This is the upper half of a blower housing that feeds cooling air into a motor. Datum: wheel axis and the seam with the lower half; x runs along the motor, y toward it.

- The wheel is 140 mm across, reaches 30 mm above the seam and throws air outward all round.
- Its motor, 92 mm across, hangs from a 134 mm disc whose underside is 47 mm above the seam. Three M4 screws hold the disc on a 122 mm circle, the first at 152°. Motor and wheel weigh 2.1 kg.
- The outlet faces the motor at y = 100.2, centred at x = 101 on the seam. The opening there is 86 x 84 mm, with M5 threads at 104 x 112 mm.
- The lower half has M4 threads at (-26, 92), (-94, -52) and (116, -84).

400 a year; no tool above €20,000.

The casing must gather air around the wheel and carry a hanging motor. I sand-cast it in A356 and mill the faces; a pressure die would break the tool limit.

The wall follows three arcs. At the seam its distance from the wheel grows from 25 mm on the side away from the outlet, to 45 mm a quarter turn on, to 77 mm at the outlet. The passage thus widens as air is added. Walls are 4 mm with 2° of draft. The roof is 49 mm above the seam, and the outlet flange rises to 62 mm.

The roof has a 100 mm hole for the motor and a seat 2 mm deep for the disc. The seat is 135 mm across, which leaves the disc 1 mm of play; the screws, in the disc's 4.5 mm holes, centre it more closely. Under the seat the metal is 6 mm thick, to give the M4 screws enough thread.

Three lugs, 4 mm thick with 4.5 mm holes, meet the lower half's threads, each backed by a rib up the wall. The outlet flange is 6 mm thick. Its opening is 84 mm wide, 2 mm less than the one it meets, so the motor's edge does not face the air. The flange's own edge does: the duct behind it is 90 mm wide and 45 mm high above the seam, the opening 84 mm and 41 mm, so the flange stands up to 4 mm into the flow along its sides and, as the opening's corners are rounded to 8 mm, up to 7 mm in the corners.

The model, in build123d:

```python
"""Upper scroll."""

import math
from functools import cache
from build123d import *

clearances = {3: 3.4, 4: 4.5, 5: 5.5, 6: 6.6, 8: 9}
draft_out = 1.2
gasket_gap = 0.8
front_l = 140
stack_l = 220
plate_t = 11
stack_x = front_l + plate_t
rear_x = stack_x + stack_l + plate_t
rear_w = 228
inlet_mid, inlet_l, inlet_w, inlet_r = 77, 86, 84, 8
adapter_t = 6
fan_x, fan_y = 358, -221
scroll_arcs = [((-9, -2), 90), ((18, -2), 117), ((18, 14), 133)]
scroll_h, scroll_wall, scroll_r, scroll_draft, tongue_x, tongue_r = 49, 4, 5, 2, 53, 5
mouth_x = rear_x + inlet_mid - fan_x
mouth_y = -rear_w / 2 - adapter_t - gasket_gap - fan_y
mouth_l, mouth_w, mouth_t, mouth_r = 118, 124, 6, 5
mouth_screws = (104, 112)
lug_angles = (100, 204, 315)
lug_out = 5.5
lug_r = 5
lug_half = 28
lug_t = 4
boss_d = 8.4
rib_r = 3
seat_d, seat_play, seat_z, seat_under, seat_circle, seat_start = 134, 1, 47, 41, 122, 152
motor_hole = 100


def tan(angle):
    return math.tan(math.radians(angle))


def polar(r, angle, centre=(0, 0)):
    return (centre[0] + r * math.cos(math.radians(angle)), centre[1] + r * math.sin(math.radians(angle)))


def ring_of(d, count, start=0):
    return [polar(d / 2, start + k * 360 / count) for k in range(count)]


def corners(size, centre=(0, 0)):
    return [(centre[0] + i * size[0] / 2, centre[1] + j * size[1] / 2) for i, j in ((1, 1), (-1, 1), (-1, -1), (1, -1))]


def rounded(length, width, r, z=0, centre=(0, 0)):
    with BuildSketch(Plane.XY.offset(z)) as s:
        with Locations(centre):
            RectangleRounded(length, width, r)
    return s.sketch


def scroll_outline(z, inset, end):
    """The spiral and its outlet duct, which ends at y = end."""
    (c1, r1), (c2, r2), (c3, r3) = [(c, r - inset) for c, r in scroll_arcs]
    x = tongue_x + inset
    tongue = (x, c1[1] + math.sqrt(r1 ** 2 - (x - c1[0]) ** 2))
    with BuildSketch(Plane.XY.offset(z)) as s:
        with BuildLine():
            ThreePointArc(tongue, polar(r1, 120, c1), polar(r1, 180, c1))
            ThreePointArc(polar(r2, 180, c2), polar(r2, 225, c2), polar(r2, 270, c2))
            ThreePointArc(polar(r3, 270, c3), polar(r3, 315, c3), polar(r3, 0, c3))
            Polyline(polar(r3, 0, c3), (c3[0] + r3, end), (x, end), tongue)
        make_face()
        fillet(s.vertices().sort_by_distance((*tongue, 0))[0], tongue_r + inset)
    return s.sketch


lugs = [polar(r + lug_out, angle, c) for (c, r), angle in zip(scroll_arcs, lug_angles)]
mouth_face = Plane(origin=(mouth_x, mouth_y, 0), x_dir=(1, 0, 0), z_dir=(0, 1, 0))


@cache
def scroll_casting(boss, stock=0):
    """Half a scroll, with its outlet still shut; boss is the height of the screw bosses on its seam."""
    lean, back = lambda z: z * tan(scroll_draft), mouth_y - mouth_t
    with BuildPart() as p:
        loft([scroll_outline(z, lean(z), back + 2) for z in (-stock, scroll_h)])
        fillet([e for e in p.edges().group_by(Axis.Z)[-1] if e.center().Y < back + 1], scroll_r)
        # Outlet flange
        with BuildPart() as flange:
            for z in (-stock, mouth_w / 2):
                with BuildSketch(Plane.XY.offset(z)):
                    front = mouth_y + (stock and stock + (mouth_w / 2 - z) * tan(draft_out))
                    rear = back - (mouth_w / 2 - z) * tan(draft_out)
                    with Locations((mouth_x, (front + rear) / 2)):
                        Rectangle(mouth_l - 2 * z * tan(draft_out), front - rear)
            loft()
            fillet(flange.edges().group_by(Axis.Z)[-1].filter_by(Axis.Y), mouth_r)
        # A webbed lug with a boss or a rib at each seam screw
        for (c, r), angle in zip(scroll_arcs, lug_angles):
            with BuildPart(mode=Mode.PRIVATE) as lug:
                for z in (-stock, lug_t):
                    with BuildSketch(Plane.XY.offset(z)) as web:
                        foot = math.sqrt((r - 2) ** 2 - lug_half ** 2)
                        Polygon((foot, -lug_half), (r + lug_out + lug_r + 0.6 - lean(2 * z), 0), (foot, lug_half), align=None)
                        fillet(web.vertices().sort_by(Axis.X)[-1], lug_r)
                loft()
                if boss > lug_t:
                    for z in (lug_t, boss):
                        with BuildSketch(Plane.XY.offset(z)), Locations((r + lug_out / 2, 0)):
                            SlotCenterToCenter(lug_out, boss_d - 2 * lean(z - lug_t))
                    loft()
                else:
                    with Locations((r - 2, 0, lug_t)):
                        Cone(rib_r + 0.4, rib_r - 0.6, scroll_h - lug_t - scroll_r / 2, align=(Align.CENTER, Align.CENTER, Align.MIN))
            with Locations(Location((*c, 0), angle)):
                add(lug.part)
        with BuildPart(mode=Mode.SUBTRACT) as inside:
            loft([scroll_outline(z, scroll_wall + lean(z), back - lean(z)) for z in (-stock, scroll_h - scroll_wall)])
            fillet([e for e in inside.edges().group_by(Axis.Z)[-1] if e.center().Y < back - 3], 3)
            with Locations((0, 0, seat_under)):
                Cone(seat_d / 2 + 1, seat_d / 2 + 6, scroll_h - seat_under, align=(Align.CENTER, Align.CENTER, Align.MIN), mode=Mode.SUBTRACT)
    return p.part


mouth_cut = (inlet_l - 2, inlet_w - 2, inlet_r, 10)


def scroll_half(boss, opening):
    with BuildPart() as p:
        add(scroll_casting(boss))
        with Locations((0, 0, scroll_h)):
            Hole((seat_d + seat_play) / 2, scroll_h - seat_z)
        Hole(opening / 2, seat_z)
        with Locations([(*at, seat_z) for at in ring_of(seat_circle, 3, seat_start)]):
            Hole(2, seat_z - seat_under)
        extrude(mouth_face * rounded(*mouth_cut[:3]), -mouth_cut[3], mode=Mode.SUBTRACT)
        with Locations(mouth_face), Locations(corners(mouth_screws)):
            Hole(clearances[5] / 2, mouth_t + 1)
    return p.part


with BuildPart() as p:
    add(scroll_half(lug_t, motor_hole))
    with Locations(lugs):
        Hole(clearances[4] / 2, lug_t)

result = p.part
```
